Please design the middle limb of a three-limb transformer core, 150 a year. It carries the flux of one coil at 15.4 V a turn and 60 Hz. Keep the flux density at or below 1.7 T.

Measure from the limb's centre. At each end it meets a laminated yoke, 138 mm wide and 264 mm deep. The yokes' inner edges are 349 mm from the centre, and a 45° notch runs from there to a point at 418 mm. From sheet to sheet the notch moves 4 mm across the limb, over five positions from -8 to +8 mm, and then starts again. When it moves one way at one end, it moves the other way at the other.

The coil's bore is 352 x 200 mm with 68 mm corner radii, and the limb shares it with tie plates and wedges. Separate tie plates hold the yokes together, so the limb carries no pull. The core is built up on a table with 8 mm pins, 500 mm apart.

Flux density sets the section. Sheets 138 mm wide, stacked 264 mm deep at a stacking factor of 0.96, give 350 cm² of steel and 15.4 / (4.44 x 60 x 0.035) = 1.65 T.

The sheets are grain-oriented steel, 0.3 mm thick, sheared from strip with the grain along the limb. That takes 264 x 0.96 / 0.3 = 845 sheets, or 169 rounds of the five steps.

Both ends are 45° points, 836 mm from tip to tip, which fill the yokes' notches. Flux then turns the corner at the mitre and runs along the grain on both sides of it. The points step with the notches, so each joint is bridged by the sheets next to it.

A sheet turned over gives the opposite step, so three shapes make all five positions.

The sheets have no holes for the stacking pins. Two 8 mm holes would narrow the sheet to 130 mm, where the density would rise to 1.75 T, 0.05 T over the limit. Without them it is 1.65 T all along. The core shop is asked to move this limb's two pins 73 mm sideways on the table, still 500 mm apart. The sheets lie with one long edge against the pins, and with one tip, where the yoke goes on last, against a flat stop, which is taken away before that yoke is laced in. No clamping bolt passes through.

CAD program (build123d, mm):

```python
"""Centre limb."""

from build123d import *

LIMB_W = 138
STACK_Y = 132
STEP_LAP, STEP_LAPS = 4, 5  # each layer of sheets lies one step along from the last, so that all six joints overlap
SHEET_SHIFTS = [(k - STEP_LAPS // 2) * STEP_LAP for k in range(STEP_LAPS)]
BOOKS = 2 * SHEET_SHIFTS  # the steps repeat 169 times through the stack; like sheets are drawn gathered in ten books
YOKE_X = 418
WINDOW_X = YOKE_X - LIMB_W / 2
BACK_X = YOKE_X + LIMB_W / 2


def lamination(corners, long, turn=0):
    """A mitred sheet, without guide holes, which would take the flux density over its limit. The rectangle is as long as the whole core; this limb's tips stop short of its ends."""
    with BuildSketch(mode=Mode.PRIVATE) as s:
        Polygon(*corners, align=None)
        with Locations(Rot(0, 0, turn)):
            Rectangle(long, 2 * LIMB_W, mode=Mode.INTERSECT)
    return s.sketch


def centre_sheet(shift):
    h = LIMB_W / 2
    point = [(WINDOW_X - shift, -h), (YOKE_X, shift), (WINDOW_X + shift, h)]
    return lamination(point + [(-x, -z) for x, z in point], 2 * BACK_X)


sheet = centre_sheet

book = 2 * STACK_Y / len(BOOKS)
with BuildPart() as p:
    for k, shift in enumerate(BOOKS):
        with BuildSketch(Plane.XZ.offset(k * book - STACK_Y)):
            add(sheet(shift))
        extrude(amount=book)

result = p.part
```
